This is the right-hand lifting panel of a 1050 mm span airplane, 490 mm long from its root, with at least 6 dm² of area; it bears 24 N of lift centred 220 mm out, slides off for transport and must be as light as a foam that fills no edge under 3 mm allows. From the axis of the wing joint at the root, it houses a 9 mm carbon sleeve to 165 mm out, a 4 mm spar tube from 85 to 415 mm out (6.5 mm ahead, its outer end 5.3 mm higher), a 3 mm pin 68 mm aft and 2.3 mm down that reaches 35 mm in, a servo of 20 x 17.5 x 8.3 mm near 250 mm out and a 26 x 8 x 8 mm lamp at the tip. Set into the root are a 1.5 mm thick rib, from 13 mm ahead to 75 mm aft and from 7.1 mm below to 5.7 mm above, and right behind it a 24 x 10 x 1.6 mm connector board, centred 39 mm aft and 1.7 mm down; leads run from the board to the lamp and, through a 10 x 4.5 x 3 mm coupling, to the servo. An aileron 185 mm long starts 248 mm out, on three hinges with 2 mm legs 10 mm long, and a 66 mm long catch plate lies on top at the root; 3,000 panels a year land on grass.

Lift and low mass pull against each other here, because a solid panel in this foam would be too heavy. I mould the panel hollow, with a 3.3 mm skin, and open all its cells downward so that the mould needs no slides there. A separate cover closes them.

The chord is 160 mm over the inner part and tapers to 129 mm near the tip, about 10% thick, which gives 7.1 dm². The trailing edge is 3.2 mm thick so that it fills.

Foam ribs of 4 to 6 mm divide most of the cells. Sleeve and spar lie in grooves in a web with 4 mm of foam beside them, so glue joins them to the skin along their length. Foam is also left solid round the hinge holes, which are drilled in a jig. A 5 mm thick fin under the tip takes the scraping on landing.

CAD program (build123d, mm):

```python
"""Right wing, built as the left one and mirrored.

x runs along the left wing from the airplane's middle, so this panel lies at -x; y runs aft from the nose, z up from the belly.
The axis of the wing joint meets the root at (-35, 254, 70.3).
"""

import math
from functools import cache
from build123d import *

FOAM_DRAFT = 1.5
GAP = 0.1  # glue line round what is set into foam
GATE_NOTCH, GATE_ROOM = 6, 0.6  # width and depth of a relief in the foam for the vestige of a gate
POD_ROWS = [
    (0, 7, 17, 14, 23.5, 29, 16, 37.5),
    (12, 4, 19, 13, 26, 35, 15, 49),
    (29, 2, 21, 12, 28.5, 43, 15, 60.5),
    (60, 0, 23, 11, 32, 52, 16, 74),
    (110, 0, 25, 11, 34.5, 60, 17, 82),
    (160, 0, 25, 13, 35, 65, 19, 85),
    (200, 0, 24, 16, 35, 75, 21, 86),
    (235, 1, 23, 20, 35, 84, 20, 92),
    (285, 3, 21, 26, 35, 85, 16, 93),
    (335, 22, 15, 48, 35, 77, 11, 91.5),
    (373, 42, 11, 58, 35, 65, 6, 89),
]
POD_HALF = POD_ROWS[-1][4]
PLATE = 1.5
WING_ROWS = [(POD_HALF, 213, 67, 373, 62, 10.2, 3.8), (200, 213, 67, 373, 62, 10.2, 3.8), (470, 217, 73.5, 346, 69, 9, 3.2)]
TIP_ROWS = [WING_ROWS[-1], (483, 221, 73.4, 345, 69, 8.7, 3), (494, 228, 73, 345, 69, 8.2, 2.7), (504, 239, 72.5, 345, 69, 7.6, 2.3), (511, 253, 72, 346, 68.8, 7.2, 1.9), (517, 274, 71.5, 347, 68.5, 7, 1.5), (522, 301, 71, 347, 68, 7, 1.2)]
HALF_SPAN = 525
TRAILING_EDGE = 3.2  # foam fills no thinner edge
TIP_SKID, TIP_SKID_THICK = [(299, 73.6, 1), (299, 68, 2), (313, 62, 8), (348, 61.5, 1), (348, 70.5, 1), (320, 73.6, 30)], 5
AILERON_X = (283, 468)
AILERON_HINGE = 0.79
AILERON_HORN_X = 298
WING_SKIN, PANEL_X, PANEL_SHARES, LEDGE = 3.3, (55, 466), (0.07, 0.75), 0.02  # hollow under a spar cover, as the shop's foam is denser than EPP
WING_CELLS, SERVO_BAY = [(58, 128), (132, 198), (204, 273), (307, 384), (388, 463)], (0.3, 0.58)
JOINER_Y = 254
JOINER_Z = 70.3
JOINER_HALF = 200
SLEEVE = (9, 8.1)
SPAR, SPAR_Y, WEB_WALL = (4, 3), 247.45, 4  # glued along the sleeve, in a web of foam
SPAR_ENDS = (120, SPAR_Y, JOINER_Z), (450, SPAR_Y, 75.6)
PIN_D = 3
PIN_AT = (322, 68)
PIN_X = (15, 70)
RIB_OUTLINE = [(241, 63.2, 2), (329, 63.2, 2), (329, 70.2, 2), (305, 73.8, 10), (280, 76, 1), (241, 76, 2)]
PLUG_AT = (293, 68.6)
ROOT_BOARD = (24, 10, 1.6)
LATCH_Y = 270
LATCH_HALF = (33, 21)
LATCH_OUT = 49
LATCH_Z = 79
TONGUE_HALF = 5.5
TONGUE_ROOT = 46.5
LAMP_AT = (509, 281, 72.5)
LAMP = (26, 8, 8)
HINGE_D = 2
HINGE_LEG = 10
HINGE_GAP = 1.2
END_GAP = 1
HINGE_HOLE, HINGE_POINT = HINGE_LEG + 0.3, 0.3 * HINGE_D
AILERON_HINGES = (307, 386, 460)
AILERON_LIFT = 0.6
SERVO, SERVO_SHAFT, SERVO_LUGS, SERVO_ARM_X = (17.5, 20, 8.3), 5, 27, 21
ARM = 14
ARM_ROOM = 3.5
EYE_D = 1.1
HORN_HIGH, HORN_THICK, HORN_FOOT, HORN_FOOT_HALF, HORN_SOLE = 13.5, 1.4, (6, 20), 5, 1.2
HORN_GRIP, PRONGS, PRONG_WIDE, PRONG_BARB = 3.6, (9, 17), 1.1, 0.35  # two barbed prongs pass through the foam and snap into a back plate
BACK_PLATE = (7, 13, 0.9)
LONG_LINK = 51
DOWN = (Align.CENTER, Align.CENTER, Align.MAX)


def corners(points, grow=0):
    """Each corner (u, v, radius) of an outline grown by an amount: where its rounding starts, its middle, where it ends, and its radius (+ turns left)."""
    flat = [Vector(p[0], p[1]) for p in points]
    hand = math.copysign(1, sum(a.cross(b).Z for a, b in zip(flat, flat[1:] + flat[:1])))
    out = []
    for k, here in enumerate(flat):
        come, go = (here - flat[k - 1]).normalized(), (flat[(k + 1) % len(flat)] - here).normalized()
        turn = math.atan2(come.cross(go).Z, come.dot(go))
        way = math.copysign(1, turn)
        here += Vector(come.Y + go.Y, -come.X - go.X) * (hand * grow / (1 + come.dot(go)))
        radius = max(points[k][2] + grow * way * hand, 0.2) if len(points[k]) > 2 else 0
        back = radius * math.tan(abs(turn) / 2)
        out.append((here - come * back, here + (go - come).normalized() * (radius / math.cos(turn / 2) - radius), here + go * back, radius * way))
    return out


def outline(points, grow=0):
    bends, edges = corners(points, grow), []
    for (start, middle, end, radius), after in zip(bends, bends[1:] + bends[:1]):
        if radius:
            edges.append(Edge.make_three_point_arc(start, middle, end))
        if (after[0] - end).length > 1e-6:
            edges.append(Edge.make_line(end, after[0]))
    return Wire(edges)


def rectangle(u0, u1, v0, v1, radius=0):
    return [(u, v, radius) if radius else (u, v) for u, v in ((u0, v0), (u1, v0), (u1, v1), (u0, v1))]


def prism(plane, points, start, end, draft=0, grow=0):
    """An outline drawn at start along the plane's normal and carried to end; it widens by the draft on its way."""
    first = plane.offset(start) * outline(points, grow)
    if not draft:
        return Solid.extrude(Face(first), plane.z_dir * (end - start))
    return Solid.make_loft([first, plane.offset(end) * outline(points, grow + abs(end - start) * math.tan(math.radians(draft)))], ruled=True)


def rod(start, end, d, end_d=None):
    way = Vector(end) - Vector(start)
    place = Plane(start, z_dir=way)
    return Solid.make_cone(d / 2, end_d / 2, way.length, place) if end_d else Solid.make_cylinder(d / 2, way.length, place)


def channel(start, end, wide, deep=25):
    """A round-topped groove along a line, open downward."""
    way = Vector(end) - Vector(start)
    across = Plane(start, x_dir=Vector(0, 0, 1).cross(way), z_dir=way)
    r, mouth = wide / 2, wide / 2 + deep * math.tan(math.radians(FOAM_DRAFT))
    section = Wire([Edge.make_three_point_arc((r, 0), (0, r), (-r, 0)), *Wire.make_polygon([(-r, 0), (-mouth, -deep), (mouth, -deep), (r, 0)], close=False).edges()])
    return Solid.extrude(Face(across * section), way)


def mirrored(shape):
    return shape.mirror(Plane.YZ)


def hinge_frame(origin, along, up):
    along = Vector(along).normalized()
    return Location(Plane(origin, x_dir=along, z_dir=Vector(up) - along * along.dot(Vector(up))))


class Linkage:
    """Places of hinges, horn, clevises, rod and servo for one control surface. sole: z and slope of the face under the horn; servo_z: height of the servo's shaft."""

    def __init__(self, frame, sole, servo_z, long, hinges, tilt=0, hand=1, case_aft=False):
        self.frame, self.long, self.hand, self.fore = frame, long, hand, -1 if case_aft else 1
        horn = Pos(0, 0, sole[0]) * Rot(sole[1], 0, 0)
        self.eye = (horn * Pos(0, 0, -HORN_HIGH)).position
        rise = self.eye.Z - (servo_z - ARM)
        self.hub = Vector(0, self.eye.Y - math.sqrt(long**2 - rise**2), servo_z)
        self.horn, self.clevis = frame * horn, frame * Pos(self.eye) * Rot(math.degrees(math.asin(rise / long)), 0, 0)
        self.clevises = [self.clevis, self.clevis * Pos(0, -long, 0) * Rot(180, 0, 0)]
        self.back_plate = self.horn * Pos(0, sum(PRONGS) / 2, HORN_GRIP)
        self.hinges = [frame * Pos(x, 0, 0) * Rot(tilt, 0, 0) for x in hinges]
        self.shaft = frame * Pos(self.hub)
        upright = self.shaft * Rot(0, 90 - 90 * hand, 0)
        self.servo, self.arm = upright * Rot(180 * case_aft, 0, 0), upright * Rot(90 - 90 * hand, 0, 0)
        self.axis = tuple((frame * Pos(1, 0, 0)).position - frame.position)

    def servo_angle(self, angle):
        """How far the servo turns to set the surface at an angle."""
        reach = self.eye.rotate(Axis.X, angle) - self.hub
        spread = math.acos((ARM**2 + reach.length**2 - self.long**2) / (2 * ARM * reach.length))
        return math.trunc(10 * (90 + math.degrees(math.atan2(reach.Z, reach.Y) - spread))) / 10

    def servo_pocket(self, deep=20):
        """Room for the servo's case, lugs and arm, open toward the horn's side."""
        tall, long, thick = SERVO
        base, front = -SERVO_ARM_X - GAP, SERVO_SHAFT - long - GAP
        lug, out = base + 12, (SERVO_LUGS - long) / 2 + 0.3
        rear = SERVO_SHAFT + GAP
        shape = [(base, front), (lug, front), (lug, front - out), (lug + 2, front - out), (lug + 2, front), (base + tall + 0.3, front), (base + tall + 0.3, -8), (ARM_ROOM, -8),
                 (ARM_ROOM, rear + out), (lug, rear + out), (lug, rear), (base, rear)]
        return self.shaft * prism(Plane.XY, [(self.hand * u, self.fore * v) for u, v in shape], thick / 2, -deep, FOAM_DRAFT)

    def hinge_holes(self, aft):
        """The holes for the hinges' legs in the surface (1), or in what carries it (-1)."""
        end = aft * HINGE_HOLE
        return [place * (rod((0, 0, 0), (0, end, 0), HINGE_D) + Solid.make_cone(HINGE_D / 2, 0, HINGE_POINT, Plane((0, end, 0), z_dir=(0, aft, 0)))) for place in self.hinges]

    def prong_slot(self):
        return self.horn * prism(Plane.XY, rectangle(-HORN_THICK / 2, HORN_THICK / 2, PRONGS[0] - PRONG_BARB, PRONGS[1] + PRONG_BARB), HORN_GRIP + 0.1, -1, 8, GAP)

    def plate_recess(self):
        wide, long, _ = BACK_PLATE
        return self.back_plate * prism(Plane.XY, rectangle(-wide / 2, wide / 2, -long / 2, long / 2, 1.5), 0, 6, 10, GAP)


HORN_OUTLINE = [(HORN_FOOT[0], -0.5), (HORN_FOOT[1] - 4, -0.5), (1.2, -HORN_HIGH - 2.2, 2), (-3.4, -HORN_HIGH - 2.2, 2), (-1.2, -HORN_HIGH + 3, 2)]


def prong_outline(edge, out):
    catch = HORN_GRIP + BACK_PLATE[2]
    return [(edge + out * u, z) for u, z in ((-PRONG_WIDE, -0.5), (0, -0.5), (0, catch), (PRONG_BARB, catch), (PRONG_BARB, catch + 0.2), (-0.3, catch + 1.2), (-PRONG_WIDE, catch + 1.2))]


def make_horn():
    with BuildPart() as horn:
        with BuildSketch(Plane.YZ):
            add([Face(outline(points)) for points in (HORN_OUTLINE, prong_outline(PRONGS[0], -1), prong_outline(PRONGS[1], 1))])
            with Locations((0, -HORN_HIGH)):
                Circle(EYE_D / 2, mode=Mode.SUBTRACT)
        extrude(amount=HORN_THICK / 2, both=True)
        with Locations((0, sum(HORN_FOOT) / 2, 0)):
            Box(2 * HORN_FOOT_HALF, HORN_FOOT[1] - HORN_FOOT[0], HORN_SOLE, align=DOWN)
    return horn.part


def wing_point(row, share, side):
    """A point of the upper (1) or lower (-1) face at a share of the chord: a NACA four-digit section with a blunt trailing edge."""
    x, nose_y, nose_z, tail_y, tail_z, thick, camber = row
    chord, c = tail_y - nose_y, share
    half = 0.05 * thick * chord * (0.2969 * math.sqrt(c) - 0.126 * c - 0.3516 * c**2 + 0.2843 * c**3 - 0.1036 * c**4) + c * TRAILING_EDGE / 2
    mean = camber / 100 * chord * (1 - ((c - 0.4) / (0.4 if c < 0.4 else 0.6)) ** 2)
    return Vector(x, nose_y + c * chord, nose_z + c * (tail_z - nose_z) + mean + side * half)


def wing_section(row):
    steps = [k / 12 for k in range(-12, 13)]
    points = [wing_point(row, s * s, 1 if s > 0 else -1) for s in steps]
    return Wire([Edge.make_spline(points, parameters=steps), Edge.make_line(points[-1], points[0])])


def on_wing(x, share, side):
    a, b = (wing_point(row, share, side) for row in (WING_ROWS[1:] if x > WING_ROWS[1][0] else WING_ROWS[:2]))
    return a + (b - a) * ((x - a.X) / (b.X - a.X))


def under_wing(start, end, shares, side, lift):
    """All that lies under the upper (1) or lower (-1) face, lifted so much, between two stations and two shares of the chord."""
    def section(x):
        points = [on_wing(x, shares[0] + (shares[1] - shares[0]) * (k / 8) ** 1.3, side) + Vector(0, 0, lift) for k in range(9)]
        floor = [Vector(x, points[-1].Y + 0.6, 50), Vector(x, points[0].Y - 0.6, 50)]
        return Wire([Edge.make_spline(points, parameters=list(range(9))), *Wire.make_polygon([points[-1], *floor, points[0]], close=False).edges()])
    kink = WING_ROWS[1][0]
    return Solid.make_loft([section(x) for x in ((start, kink, end) if start < kink < end else (start, end))], ruled=True)


@cache
def wing_skin():
    with BuildPart() as skin:
        add(Solid.make_loft([wing_section(row) for row in WING_ROWS], ruled=True))
        add(Solid.make_loft([wing_section(row) for row in TIP_ROWS]))
        add(prism(Plane.YZ, TIP_SKID, HALF_SPAN - TIP_SKID_THICK, HALF_SPAN))
    return skin.part


def aileron_linkage(hand):
    """The linkage of the left (1) or right (-1) wing."""
    def at(x, share, side):
        p = on_wing(x, share, side)
        return Vector(hand * p.X, p.Y, p.Z)

    def seen(point):
        return (frame.inverse() * Pos(point)).position

    def slope(a, b):
        return math.degrees(math.atan2(b.Z - a.Z, b.Y - a.Y))

    def inside(x, share):
        return (at(x, share, 1) + at(x, share, -1)) / 2 + Vector(0, 0, AILERON_LIFT)
    x, share = AILERON_HORN_X, AILERON_HINGE
    frame = hinge_frame(inside(x, share), (inside(x + 1, share) - inside(x, share)) * hand, (0, 0, 1))
    front, rear = seen(at(x, share + 0.04, -1)), seen(at(x, share + 0.135, -1))
    sole = front.Z - front.Y * math.tan(math.radians(slope(front, rear)))
    hinges, tilt = [seen(inside(station, share)).X for station in AILERON_HINGES], slope(*(seen(inside(x, share + step)) for step in (0, 0.1)))
    return Linkage(frame, (sole, slope(front, rear)), seen(at(x, 0.45, -1)).Z + SERVO[2] / 2, LONG_LINK, hinges, tilt, hand)


LEFT = aileron_linkage(1)
AILERON_ENDS = [x - AILERON_HORN_X for x in AILERON_X]
LATCH_OUTLINE = [(POD_HALF + 0.2, LATCH_Y - LATCH_HALF[0], 2), (LATCH_OUT, LATCH_Y - LATCH_HALF[1], 12), (LATCH_OUT, LATCH_Y + LATCH_HALF[1], 12), (POD_HALF + 0.2, LATCH_Y + LATCH_HALF[0], 2)]
WING_LEAD_Y, LAMP_LEAD_Y, JUNCTION_X, WING_COUPLING = 287, 255.5, (210, 279), (262, 278.5, 70)


def wing_lead_way():
    """Ends of the three grooves under the wing: root to servo, along the spar, and across the tip to the lamp."""
    bend = (PANEL_X[1] - 8, LAMP_LEAD_Y, 74)
    return ((POD_HALF + 8, WING_LEAD_Y, 68), (JUNCTION_X[0] + 2, WING_LEAD_Y, 69)), ((JUNCTION_X[1] - 15, LAMP_LEAD_Y, 71.5), bend), (bend, (LAMP_AT[0] + 2, LAMP_AT[1], LAMP_AT[2] - 0.8))


def wing_cells():
    """The hollows between ribs, skin, the hinges' bosses and the web that beds sleeve and spar."""
    front, rear = PANEL_SHARES[0] + LEDGE, PANEL_SHARES[1] - LEDGE
    fore, inboard, outboard, step = SPAR_Y - SPAR[0] / 2 - WEB_WALL, JOINER_Y + SLEEVE[0] / 2 + WEB_WALL, SPAR_Y + SPAR[0] / 2 + WEB_WALL, JOINER_HALF + 1
    web = prism(Plane.XY, [(0, fore), (HALF_SPAN, fore), (HALF_SPAN, outboard), (step, outboard), (step, inboard), (0, inboard)], 85, 45, -FOAM_DRAFT / 2)
    cells = [under_wing(start, end, (front, rear), 1, -WING_SKIN) for start, end in WING_CELLS]
    cells += [under_wing(WING_CELLS[2][1] + 3.5, WING_CELLS[3][0] - 3.5, shares, 1, -WING_SKIN) for shares in ((front, SERVO_BAY[0]), (SERVO_BAY[1], rear))]
    bosses = [prism(Plane.XY, rectangle(p.X - 4, p.X + 4, p.Y - HINGE_LEG - 4, p.Y), 85, 45, -FOAM_DRAFT / 2) for p in (place.position for place in LEFT.hinges)]
    return [part for cell in cells for part in cell.cut(web, *bosses).solids()]


@cache
def wing_pockets():
    """All that is moulded into the underside of the left wing."""
    def pocket(points, top):
        return prism(Plane.XY, points, top, 50, FOAM_DRAFT)
    y, z = PLUG_AT
    root = POD_HALF - 3
    rib_top = [(RIB_OUTLINE[0][0] - GAP, 50), (RIB_OUTLINE[1][0] + GAP, 50), (RIB_OUTLINE[2][0] + GAP, RIB_OUTLINE[2][1]), *(p[:2] for p in RIB_OUTLINE[3:5]), (RIB_OUTLINE[5][0] - GAP, RIB_OUTLINE[5][1])]
    (inner, *outer), spar_way = wing_lead_way(), (Vector(SPAR_ENDS[1]) - Vector(SPAR_ENDS[0])).normalized()
    return [
        under_wing(*PANEL_X, PANEL_SHARES, -1, WING_SKIN),
        *wing_cells(),
        prism(Plane.YZ, rib_top, root, POD_HALF + PLATE),
        channel((root, JOINER_Y, JOINER_Z), (JOINER_HALF + 0.15, JOINER_Y, JOINER_Z), SLEEVE[0] + GAP),
        channel(Vector(SPAR_ENDS[0]) - spar_way, Vector(SPAR_ENDS[1]) + spar_way, SPAR[0] + GAP),
        channel((root, *PIN_AT), (PIN_X[1] + 0.5, *PIN_AT), PIN_D + GAP),
        pocket(rectangle(root, POD_HALF + 16, y - ROOT_BOARD[0] / 2 - 0.3, y + ROOT_BOARD[0] / 2 + 0.3), z + ROOT_BOARD[1] / 2 + GAP),
        channel(*inner, 4),
        pocket(rectangle(*JUNCTION_X, WING_COUPLING[1] - 4.5, WING_COUPLING[1] + 4.5), WING_COUPLING[2] + 2),  # the servo's coupling is drawn out through here
        *(channel(*ends, 2) for ends in outer),
        LEFT.servo_pocket(),
    ]


def latch_window():
    """The latch's hook and tongue work in it."""
    return prism(Plane.XY, rectangle(POD_HALF - 3, TONGUE_ROOT, LATCH_Y - TONGUE_HALF - 1, LATCH_Y + TONGUE_HALF + 1, 1), LATCH_Z + 0.5, 50, FOAM_DRAFT)


@cache
def wing_outside():
    with BuildPart() as wing:
        add(wing_skin())
        add(LEFT.frame * prism(Plane.XY, rectangle(AILERON_ENDS[0] - END_GAP, AILERON_ENDS[1] + END_GAP, -HINGE_GAP / 2, 60), 6, -20, FOAM_DRAFT / 3), mode=Mode.SUBTRACT)
        seat = [(POD_HALF - 3, LATCH_Y - LATCH_HALF[0] - 2), *LATCH_OUTLINE[1:3], (POD_HALF - 3, LATCH_Y + LATCH_HALF[0] + 2)]
        add(prism(Plane.XY, seat, LATCH_Z, 90, FOAM_DRAFT, 2 * GAP), mode=Mode.SUBTRACT)
        notch = rectangle(LATCH_OUT - GATE_ROOM, LATCH_OUT + GATE_ROOM, LATCH_Y - GATE_NOTCH / 2, LATCH_Y + GATE_NOTCH / 2, 0.3)  # at the latch's gate
        add(prism(Plane.XY, notch, LATCH_Z - GATE_ROOM / 2, 90, FOAM_DRAFT), mode=Mode.SUBTRACT)
        x, y, _ = LAMP_AT
        add(prism(Plane.XY, rectangle(x, HALF_SPAN + 5, y - LAMP[0] / 2 - GAP, y + LAMP[0] / 2 + GAP), 55, 90), mode=Mode.SUBTRACT)
    return wing.part


@cache
def make_left_wing():
    with BuildPart() as wing:
        add(wing_outside())
        for pocket in (*wing_pockets(), latch_window()):
            add(pocket, mode=Mode.SUBTRACT)
        add(LEFT.hinge_holes(-1), mode=Mode.SUBTRACT)
    return wing.part


horn = make_horn()

with BuildPart() as wing:
    add(mirrored(make_left_wing()))

result = wing.part
```
